A wrapped lithium-ion pack on a camera head needs a two-part case that is closed once and never reopened. This is the half facing the head.

Measure from the seam plane and the case's centre; forward is toward the head.
- Rear half: outline 76.6 x 70.6 mm, corners R2.5, walls 1 mm, inner floor 11 mm behind the seam
- Pack: 74 x 66 x 18.7 mm, against that floor, with a 1 mm foam pad in front squeezed to 0.7
- Head: recess 77 x 71 mm, corners R2.7, its floor 9.4 mm ahead of the seam
- Cable grommet through the bottom wall at the seam, 8.5 mm left of centre looking forward: neck 4.5 mm square, inner flange 7.5 mm square
- The halves must line up and hold by adhesive
- Handling knocks, dust; 300 a year

At 300 a year a mould is hard to pay back, so the shell is printed from PA12 powder, which also forms the lips without tooling. It is 9.4 mm deep with 1 mm walls: the pack ends 7.7 mm ahead of the seam, and 0.7 mm of squeezed foam brings the inner floor to 8.4.

Two glue lips reach 4 mm into the rear half. They run 70 mm along the top and bottom only, because the pack leaves just 0.3 mm at each side but 1.3 mm above and below. Each lip is 0.8 mm thick with 0.2 mm of room for adhesive, and 0.3 mm remains to the pack. Inside this shell the lips thicken to join the wall.

Plain 70 mm lips would line the halves up in height but not sideways: the pack's 0.3 mm in each half would let them set about 0.6 mm out of line. So each lip has a tab at both ends, in the rear half's corners, where there is room above and below the pack. The tabs make the lips 74 mm long overall and are rounded to R1.3 inside the corners' R1.5. That leaves the same 0.2 mm for adhesive and holds the halves to about 0.2 mm sideways, as in height. The tabs are 0.4 mm shorter than the lips, which enter first. The side edges have no lip and get adhesive too, to keep dust out.

The lower lip is cut away over 7.9 mm for the grommet's flange, and the wall has half of the neck's square hole. The front outer edges are rounded to 1.5 mm.

The model, in build123d:

```python
"""Battery front shell. From the case's centre on the seam plane, Z points forward, Y to the case's top and X to the left looking forward."""

from build123d import *

LEAD_IN = 0.4
SOCKET_PITCH = 17
BATTERY_W = 76.6
BATTERY_H = 70.6
BATTERY_R = 2.5
FRONT_SHELL_D = 9.4
SHELL_WALL, SHELL_EDGE = 1, 1.5
LAP_L, LAP_T, LAP_IN, LAP_PLAY = 70, 0.8, 4, 0.2  # lips that are glued into the rear shell
LEAD_Y = SOCKET_PITCH / 2
GROMMET_NECK = 4.5
GROMMET_FLANGE = 7.5


def shell_form(depth, inset=0):
    """The outside of a battery shell, or with an inset its inside, from the seam up."""
    with BuildPart() as form:
        with BuildSketch():
            RectangleRounded(BATTERY_W - 2 * inset, BATTERY_H - 2 * inset, BATTERY_R - inset)
        extrude(amount=depth - inset)
        fillet(form.faces().sort_by(Axis.Z)[-1].edges(), SHELL_EDGE - inset)
    return form.part


def battery_shell(depth, notch_x):
    """Half of the battery's case, with half of the hole for the grommet's neck."""
    with BuildPart() as shell:
        add(shell_form(depth))
        add(shell_form(depth, SHELL_WALL), mode=Mode.SUBTRACT)
        with Locations((notch_x, -BATTERY_H / 2)):
            Box(GROMMET_NECK, 4 * SHELL_WALL, GROMMET_NECK, mode=Mode.SUBTRACT)
    return shell.part


wall, floor = BATTERY_H / 2 - SHELL_WALL, FRONT_SHELL_D - SHELL_WALL
back = wall - LAP_PLAY - LAP_T
lap_inset = SHELL_WALL + LAP_PLAY
with BuildPart() as shell:
    with BuildSketch(Plane.YZ):  # a lip along the top and the bottom; the pack lies between the two
        Polygon((back, floor), (back, -LAP_IN), (back + LAP_T - LEAD_IN, -LAP_IN), (back + LAP_T, LEAD_IN - LAP_IN), (back + LAP_T, 0), (wall, 0), (wall, floor), align=None)
        mirror(about=Plane.YZ)
    extrude(amount=LAP_L / 2, both=True)
    with BuildSketch():  # tabs at the lips' ends, rounded to the rear shell's corners, line the halves up sideways
        RectangleRounded(BATTERY_W - 2 * lap_inset, BATTERY_H - 2 * lap_inset, BATTERY_R - lap_inset)
        Rectangle(BATTERY_W, 2 * back, mode=Mode.SUBTRACT)
        Rectangle(LAP_L, BATTERY_H, mode=Mode.SUBTRACT)
    extrude(amount=LAP_IN - LEAD_IN, dir=(0, 0, -1))
    with Locations((LEAD_Y, -wall)):
        Box(GROMMET_FLANGE + 2 * LAP_PLAY, 4 * SHELL_WALL, 2 * LAP_IN, mode=Mode.SUBTRACT)
    add(battery_shell(FRONT_SHELL_D, LEAD_Y))

result = shell.part
```
